The upright of a machine's arm stands just behind a thin-walled frame rail. Side loads at the arm's tip try to twist the upright, and this part passes that twist into the rail.

Datum: the rail's rear face.
- Rail: wall 2 mm, running across the machine, 60 mm high.
- Upright: 80 mm square tube, its front face 88 mm and its axis 128 mm behind the datum.
- Load: 100 N sideways, 787 mm in front of the datum.
- Two earthing lugs with M4 screws are fixed here, one from above and one from below.
- The shop's deburring drum takes pieces up to 300 mm.
- Quantity: 20 a year.

The rail's 2 mm wall is the weak neighbour, so the load has to enter it over a long line. The moment at the rail is 100 x 787 = 79 N m. Along a weld of 300 mm its peak is 79,000 / (300² / 6) = 5 N/mm. Over the upright's own 80 mm it would be 74 N/mm.

A flat plate, lying level, carries this in its own plane. I use 6 mm S235, laser-cut and welded. It is 300 mm wide at the rail, the most that the drum will deburr, and tapers back to the upright.

A notch 81.5 mm wide takes the front half of the tube, with 0.75 mm free on each side and 1 mm in front if the tube is exactly 80 mm. The plate is lowered into place from above, and welds to three of the tube's faces.

Cold-formed tube of this size may be 1% over, which is 80.8 mm. A notch of 80.4 mm would be 0.4 mm too narrow for that, and a plate that filled the whole 88 mm between upright and rail would have no play. This notch leaves the largest tube 0.7 mm in width, and the plate is 87 mm long between upright and rail. The welds bridge these gaps.

Two M4 threads go right through for the earthing lugs. The 6 mm thickness gives them ample thread without nuts.

CAD program (CadQuery, mm):

```python
"""Gusset. Lies flat round the column's foot and spreads its load along the rear rail.

x runs forward and is 0 at the load, so the rail's rear face lies on x = -787; the plate's underside lies on z = 0.
"""

import cadquery as cq

TABLE_BACK = -787
ARM = 80
COLUMN_X = -915
GUSSET_T = 6
GUSSET_HALF = 150
GUSSET_EARTH = (-862, -62)
FRAME_EARTH = (-815, 66)

notch, face = ARM / 2 + 0.75, COLUMN_X + ARM / 2 + 1  # room for a tube that is 1% over its size
half = [(face, notch), (COLUMN_X, notch), (COLUMN_X, notch + 8), (TABLE_BACK - 15, GUSSET_HALF), (TABLE_BACK, GUSSET_HALF)]

result = (
    cq.Workplane("XY")
    .polyline(half + [(x, -y) for x, y in reversed(half)])
    .close()
    .extrude(GUSSET_T)
    .faces(">Z")
    .workplane(origin=(0, 0, GUSSET_T))
    .pushPoints([GUSSET_EARTH, FRAME_EARTH])
    .hole(4)  # tapped M4
)
```
